A robot thumb's base segment is a housing split down its middle plane; design the half without the circuit board, 200 a year. Measure from the base hinge's axis, z along the thumb and y to the pad side, and x from the split. Two worm servos, 13 mm thick, lie half in each side. One has its output on the base axis, its 13 mm motor at y 8.5 reaching z 32. The other's output is at y 2.5, z 40.25, its motor at y −6 pointing back. Four M1.6 screws come from the other half: two through the second servo at y −10.5, z 35.25 and 45.25, one at y −8.8, z 5.4, and one at y 13.2, z 41. A yoke arm outside x 10.1, about 11.5 mm wide, swings 75° on a 9 mm journal in a flanged bush, 10 mm outside. With the thumb straight it points 52.5° from +y toward −z, and bending swings it toward +z. At y 2.5, z 54.5 the next segment's 3 mm pin runs in a 4 mm bush. A fixed 2 mm pin crosses at y 7, z 52.1. A crank and link move between x 6.5 and 9.4. The tip's 15 N acts at z 95.5, on the pad and toward −y.

With the split through both servos' mid-planes, each half needs only open pockets that a mill reaches from the parting face. I cut them from 7075, 6.5 mm deep with 0.03 mm of room round the servos. The outside is 11.5 mm from the split, so 5 mm remains behind the pockets where nothing else is cut, and about 1.3 mm beside each motor.

For crank and link the bay goes down to 9.5 mm and leaves a 2 mm wall. Outside, a 2 mm deep recess lets the yoke's arm swing. Where it overlaps the bay's lower edge, a small window stays open.

On the pad, 15 N at 95.5 mm makes 1.43 N m about the base axis, which the base servo takes and passes to the walls of its pocket. If the same force came sideways, the two base bushes, 16.5 mm apart, would take it with 87 N each. This half's bush sits in a 10 mm seat, 3 mm long.

Four M1.6 threads, 5 mm long, lie deeper than the servo pockets, and two of their screws also hold the second servo. The fixed pin's hole is 2.02 mm, a sliding fit, so this half lifts off for repair once the yoke and the four screws are out.

The part in CadQuery (millimetres):

```python
"""Thumb back half. Here y = 0 is the line of the outer hinges, so y is 2.5 mm less than from the base hinge's axis."""

import math
import cadquery as cq

THUMB_BASE_BEND = 75
CLEARANCE = {1.6: 1.8, 2: 2.2, 2.5: 2.7, 3: 3.4, 5: 5.5}
CLOSE = 0.02
CUTTER_R = 1.6
BUSH_WALL = 0.5
BUSH_RIM = 1.5
PIN_D = 3
DOWEL_D = 2
EYE_BORE = DOWEL_D + CLOSE
FRONT = 6.5
FORK = 5.5
EYE_R = 1.9
THUMB_ANCHOR = (4.5, -2.4)
COVER_T = 1
THUMB_ANGLE = 52.5
THUMB_L = 54.5
THUMB_AXIS_Y = -2.5  # the base hinge's axis lies behind the line of the outer hinges
SERVO_HALF, SERVO_R, WORM, SERVO_MOTOR = 6.5, 8, 8.5, (13, 24)  # room for a steel wheel of 20 teeth, module 0.6
SERVO_HOLES = [(13, -5), (13, 5)]
SERVO_HUB_D = 9
SERVO_FIT = 0.03
THUMB_BACK, THUMB_FRONT, THUMB_HEEL_R, THUMB_HEEL = -16.3, 13.8, 9.2, (10, 3)  # the last: z and radius of the corner behind the heel
THUMB_HALF_W = 11.5
THUMB_EDGE_R = 4
THUMB_WALL = 9.5
THUMB_CRANK_Z = 40.25
THUMB_SCREWS = [(-11.3, 5.4), (10.7, 41), *[(-y, THUMB_CRANK_Z + z) for y, z in SERVO_HOLES]]
THUMB_BAY_Z, THUMB_POCKET = 9.5, (-14.6, -10.2, 49.6, 55.4)  # the last lightens its back: from y, to y, from z, to z
THUMB_BOARD = (-13.4, 10.9, 14.6, 31.6)  # from y, to y, from z, to z


def polar(r, degrees):
    return r * math.cos(math.radians(degrees)), r * math.sin(math.radians(degrees))


def chain(plane, *circles):
    """The outline of tangents round circles (u, v, r), anticlockwise. No r: a corner; r < 0: a hollow."""
    circles = [(*c, 0)[:3] for c in circles]
    normals = []
    for (u0, v0, r0), (u1, v1, r1) in zip(circles, circles[1:] + circles[:1]):
        normals.append(math.atan2(v1 - v0, u1 - u0) - math.acos(max(-1, min(1, (r0 - r1) / math.hypot(u1 - u0, v1 - v0)))))
    on = lambda c, a: (c[0] + c[2] * math.cos(a), c[1] + c[2] * math.sin(a))
    outline = plane.moveTo(*on(circles[0], normals[-1]))
    for k, c in enumerate(circles):
        a, b, ahead = normals[k - 1], normals[k], circles[(k + 1) % len(circles)]
        if c[2]:
            turn = (b - a) % math.tau if c[2] > 0 else -((a - b) % math.tau)
            outline = outline.threePointArc(on(c, a + turn / 2), on(c, b))
        if math.dist(on(c, b), on(ahead, b)) > 1e-5:
            outline = outline.lineTo(*on(ahead, b))
    return outline.close()


def corners(plane, *points):
    """A polygon, anticlockwise, whose corners (u, v, r) are rounded by r."""
    circles = []
    for k, (u, v, r) in enumerate((*p, 0)[:3] for p in points):
        corner = cq.Vector(u, v)
        a, b = ((cq.Vector(*q[:2]) - corner).normalized() for q in (points[k - 1], points[(k + 1) % len(points)]))
        centre = corner + (a + b).normalized() * (r / math.sin(a.getAngle(b) / 2)) if r else corner
        circles.append((centre.x, centre.y, math.copysign(r, b.cross(a).z)))
    return chain(plane, *circles)


def patch(plane, u0, u1, v0, v1, r=0):
    return corners(plane, (u0, v0, r), (u1, v0, r), (u1, v1, r), (u0, v1, r))


def side(x=0, y=0):
    """A workplane in (y, z) at x; it extrudes toward +x."""
    return cq.Workplane("YZ", origin=(x, y, 0))


def bush_seat(bore):
    return bore + 2 * BUSH_WALL


def servo_outline(grow=0, r=2):
    """The worm servo's gearbox, seen along its output."""
    top, half = WORM + SERVO_MOTOR[0] / 2 + grow, SERVO_R + grow
    return chain(side(), (0, 0, half), (top - r, r - half, r), (top - r, half - r, r))


def servo_room(grow=SERVO_FIT, beyond=0.3, r=CUTTER_R):
    """Pocket for a servo with its motor, its output along x."""
    top, end = WORM + SERVO_MOTOR[0] / 2 + grow, SERVO_R + SERVO_MOTOR[1] + beyond
    motor = patch(side(), WORM - SERVO_MOTOR[0] / 2 - 1, top, 0, end, r).extrude(SERVO_HALF)
    return servo_outline(grow).extrude(SERVO_HALF).union(motor)


YOKE_REST = 90 + THUMB_ANGLE  # the yoke's direction from the thumb's, toward the pad side

part = chain(
    side(),
    (THUMB_AXIS_Y, 0, THUMB_HEEL_R),
    (THUMB_FRONT - 3.5, 3.5 - THUMB_HEEL_R, 3.5),
    (THUMB_FRONT - 4, THUMB_L - 1.5, 4),
    (0, THUMB_L, FRONT),
    (THUMB_BACK + 4, THUMB_L - 1, 4),
    (THUMB_BACK + THUMB_HEEL[1], *THUMB_HEEL),
).extrude(THUMB_HALF_W)
rounding = patch(cq.Workplane("XY", origin=(0, 0, -12)), -THUMB_HALF_W, THUMB_HALF_W, THUMB_BACK, THUMB_FRONT, THUMB_EDGE_R)
part = part.intersect(rounding.extrude(THUMB_L + 24))

reach = SERVO_HUB_D / 2 + BUSH_RIM + 0.2  # recess in which the yoke's arm swings
sweep = [
    (cq.Vector(*polar(30, 90 - a)) + cq.Vector(*polar(reach, 90 - a + turn))).toTuple()[:2]
    for a, turn in ((YOKE_REST + 80, -90), (YOKE_REST - THUMB_BASE_BEND, 90))
]
part = part.cut(chain(side(THUMB_WALL, THUMB_AXIS_Y), (0, 0, reach), sweep[0], (30, -30), sweep[1]).extrude(5))

servo = servo_room()
part = part.cut(servo.translate((0, THUMB_AXIS_Y, 0)))
part = part.cut(servo.rotate((0, 0, 0), (1, 0, 0), 180).translate((0, 0, THUMB_CRANK_Z)))
part = part.cut(patch(side(0, THUMB_AXIS_Y), -SERVO_HUB_D / 2, WORM, 0, SERVO_R + 2).extrude(SERVO_HALF))  # no knife edge where the pockets meet

(y0, y1, z0, z1), mouth, room = THUMB_BOARD, THUMB_L - 7.7 - COVER_T, 0.6
bay = corners(
    side(),
    (y0 - room, THUMB_BAY_Z, CUTTER_R),
    (y1 + room, THUMB_BAY_Z, CUTTER_R),
    (y1 + room, z1 + 4, CUTTER_R),
    (7, z1 + 4),
    (7, mouth),
    (20, mouth),
    (20, 70),
    (-8.9, 70),
    (-8.9, z1 + room),
    (y0 - room, z1 + room, CUTTER_R),
)
part = part.cut(bay.extrude(THUMB_WALL))  # crank, link and the middle segment's root; the board in the other half sets the outline
part = part.cut(patch(side(), *THUMB_POCKET, 2).extrude(THUMB_WALL))

anchor = (THUMB_ANCHOR[0], THUMB_L + THUMB_ANCHOR[1])
part = part.union(side(FORK).moveTo(*anchor).circle(EYE_R).extrude(THUMB_WALL - FORK))
part = part.cut(side().moveTo(THUMB_AXIS_Y, 0).circle(bush_seat(SERVO_HUB_D) / 2).extrude(THUMB_WALL))
part = part.cut(side().moveTo(0, THUMB_L).circle(bush_seat(PIN_D) / 2).extrude(THUMB_HALF_W))
part = part.cut(side().moveTo(*anchor).circle(EYE_BORE / 2).extrude(THUMB_HALF_W))
part = part.cut(side().pushPoints(THUMB_SCREWS).circle(1.6 / 2).extrude(THUMB_HALF_W))
part = part.cut(side().pushPoints(THUMB_SCREWS).circle(CLEARANCE[1.6] / 2).extrude(SERVO_HALF))

result = part
```
